A drone's motor hangs under the end of a round arm tube, 25 mm outside with a 1 mm wall. Two of these clamps hold its mounting plate, one 29 mm to each side of the rotor's axis.

From the tube's axis, the plate's top face lies 20 mm below. The plate is 2 mm thick, and M3 × 40 screws come up through it 16 mm to each side. At one clamp of each pair, a 3 mm dowel stands in a 3.1 hole in the tube's underside, so that the motor hangs plumb.

Full thrust is 58 N upward for the pair, and the motor's reaction is up to 1.6 N·m about the vertical. The pod must come off for repair without harm to the tube. It works in chemical spray, at the far end of the arm, where mass hurts most. Yearly need: 1,600.

Each clamp carries only 29 N of thrust, so grip and low mass decide the shape. It is a 6061-T6 block, 38 × 35.5 × 12 mm, milled as a flat profile.

The plate's own screws also do the clamping. One 1.5 mm slit opens the 25.05 mm bore on one side, level with the tube's axis. Below it the screw holes are 3.4 mm clear; above it they are tapped M3, 12 mm deep from the top. The screw on the slit side therefore pulls the bore shut while it holds the plate. The other screw only holds the plate.

The screws stand as close as the bore allows, with 1.8 mm of metal between. Over the tube there is 3 mm, and under it 7.5 mm, which reaches the plate and holds the dowel in a 3 mm hole. Every clamp gets that hole, so there is one part to stock.

The model, in FreeCAD:

```python
"""Pod clamp. The tube's axis is z, and y points up."""

import FreeCAD as App
import Part
from FreeCAD import Vector

CHAMFER = 0.4  # lead-in of the tube's bore
CLEAR = {3: 3.4, 4: 4.5, 5: 5.5}  # clearance holes
SLIT = 1.5
DOWEL_D = 3
TUBE_SEAT = 25.05
CLAMP_T = 12
CLAMP_W = 38
CLAMP_UP = 15.5
CLAMP_DOWN = 20
CLAMP_BOLT = 16
SIDES = (1, -1)


def rod(d, at, along, length):
    return Part.makeCylinder(d / 2, length, Vector(*at), Vector(*along))


def brick(x, y, z):
    """A box between two values on each axis."""
    return Part.makeBox(x[1] - x[0], y[1] - y[0], z[1] - z[0], Vector(x[0], y[0], z[0]))


def circles(part, d):
    return [e for e in part.Edges if isinstance(e.Curve, Part.Circle) and abs(e.Curve.Radius - d / 2) < 1e-3]


CLAMP_TAP = 12

w = CLAMP_W / 2
clamp = brick((-w, w), (-CLAMP_DOWN, CLAMP_UP), (-CLAMP_T / 2, CLAMP_T / 2))
clamp = clamp.makeFillet(1, [e for e in clamp.Edges if e.BoundBox.ZLength > CLAMP_T / 2])
clamp = clamp.cut(rod(TUBE_SEAT, (0, 0, -CLAMP_T), (0, 0, 1), 2 * CLAMP_T))
clamp = clamp.makeChamfer(CHAMFER, circles(clamp, TUBE_SEAT))
clamp = clamp.cut(brick((0, CLAMP_W), (-SLIT / 2, SLIT / 2), (-CLAMP_T, CLAMP_T)))
clamp = clamp.cut(rod(DOWEL_D, (0, 0, 0), (0, -1, 0), CLAMP_DOWN))  # the inner clamp's dowel
for s in SIDES:
    clamp = clamp.cut(rod(CLEAR[3], (s * CLAMP_BOLT, -CLAMP_DOWN, 0), (0, 1, 0), CLAMP_DOWN + CLAMP_UP - CLAMP_TAP))
    clamp = clamp.cut(rod(3, (s * CLAMP_BOLT, CLAMP_UP, 0), (0, -1, 0), CLAMP_TAP))

result = clamp
Part.show(result)
```
